A small servo motor, 900 a year, needs the part that closes its 38 mm square housing and holds the shaft's rear bearing true to a rotor with 0.4 mm of air gap. From the joint face, the housing offers a 33.04 mm stator bore and four M2.5 threads on a 45 mm circle; the 6 x 13 x 5 mm bearing sits from 1.5 mm in front to 3.5 mm behind, followed by a wave washer that needs 1 mm and pushes with 5 N. Behind comes a 32 mm brake with two M2 screws on a 26 mm circle, at 135 and 315 degrees from x as seen from the housing, and 0.3 N m of torque, the stator's leads pass in a 3.2 mm bush at x 5.5, y 12.3, and the part may lengthen the motor by 7 mm at most.

Concentricity comes first. A 32.94 mm spigot enters the stator bore by 1.5 mm with at most 0.05 mm of play to a side, an eighth of the air gap. I mill the spigot and the bearing seat in one set-up, from 6061 flat bar.

The bearing may stand 1.5 mm into the spigot, so the plate behind the joint needs only 5.5 mm. The seat is 13.02 mm wide and 6 mm deep, for 5 mm of bearing that slides and 1 mm of washer. That leaves a 1 mm floor with an 11 mm hole: the washer bears on its rim, and the shaft passes freely.

Four 2.9 mm holes clear the tie screws. The brake's two M2 threads go right through, and its torque loads each screw with only 0.3 / 0.013 / 2 = 12 N. A 3.2 mm hole takes the lead bush.

CAD program (FreeCAD, mm):

```python
"""End shield 38. z = 0 is the motor's front mounting face, and z points to the front: the joint face is at z = -38.5, the spigot's end at -37 and the brake's face at -44. x and y are as seen from the housing."""

import math
import FreeCAD as App
import Part
from FreeCAD import Vector

LEAD_IN = 0.5
RECESS = 1.5  # depth of a pilot
SLIP = 0.02
CLEAR = {2.5: 2.9}
BEARINGS = {"686": (6, 13, 5)}  # ISO 15: bore, outside, width


def polar(r, angle):
    return r * math.cos(math.radians(angle)), r * math.sin(math.radians(angle))


def circle_of(pcd, count, start=0):
    return [polar(pcd / 2, start + 360 * k / count) for k in range(count)]


def rod(d, z0, z1, x=0, y=0):
    return Part.makeCylinder(d / 2, z1 - z0, Vector(x, y, z0))


size, corner, pcd = 38, 4, 45
tie = 2.5
stator, stack, ends = 33, 20, 3.5
bearing = "686"
wall, shield = 6, 5.5
brake_pcd, brake_screw = 26, 2
bush, socket_y = 3.2, 10.5

SPIGOT_PLAY = 0.06
WINDING_GAP = 2  # air between the end turns and the housing
WAVE_GAP = 1
POWER_BAY = (5.5, 7, 9)

# Where each part of a motor ends, along its axis.
stack_front = -wall - WINDING_GAP - ends
z_housing = stack_front - stack - ends - WINDING_GAP - RECESS
z_shield = z_housing - shield
z_spigot = z_housing + RECESS


def lead_hole():
    """x and y of the hole for the stator's leads."""
    return POWER_BAY[0], socket_y + 1.8


def lip(bearing):
    """The bore of a shoulder that touches the outer ring only."""
    bore, outside, _ = BEARINGS[bearing]
    return round(outside - 0.33 * (outside - bore))


def housing_seat(bearing):
    """The bore for an outer ring, H7 (ISO 286). The ring slides in; one of each pair is bonded, and the other floats."""
    return BEARINGS[bearing][1] + SLIP


# square plate with a round pilot
piece = Part.makeBox(size, size, shield, Vector(-size / 2, -size / 2, z_shield))
upright = [e for e in piece.Edges if e.BoundBox.ZLength > shield / 2]
piece = piece.makeFillet(corner, upright)
piece = piece.fuse(rod(stator - SPIGOT_PLAY, z_housing, z_spigot)).removeSplitter()

# rear bearing seat
seat = housing_seat(bearing)
wide = BEARINGS[bearing][2]
cuts = [rod(seat, z_spigot - wide - WAVE_GAP, z_spigot),
        Part.makeCone(seat / 2, seat / 2 + LEAD_IN, LEAD_IN, Vector(0, 0, z_spigot - LEAD_IN))]

# shaft passage
cuts.append(rod(lip(bearing), z_shield, z_shield + shield))

# tie screws
cuts += [rod(CLEAR[tie], z_shield, z_shield + shield + 1, x, y) for x, y in circle_of(pcd, 4, 45)]

# stator leads
cuts.append(rod(bush, z_shield, z_shield + shield + 2, *lead_hole()))

# brake screws
cuts += [rod(brake_screw, z_shield, z_shield + shield + 3, x, y) for x, y in circle_of(brake_pcd, 2, 135)]

for tool in cuts:
    piece = piece.cut(tool)

result = piece.removeSplitter()
Part.show(result)
```
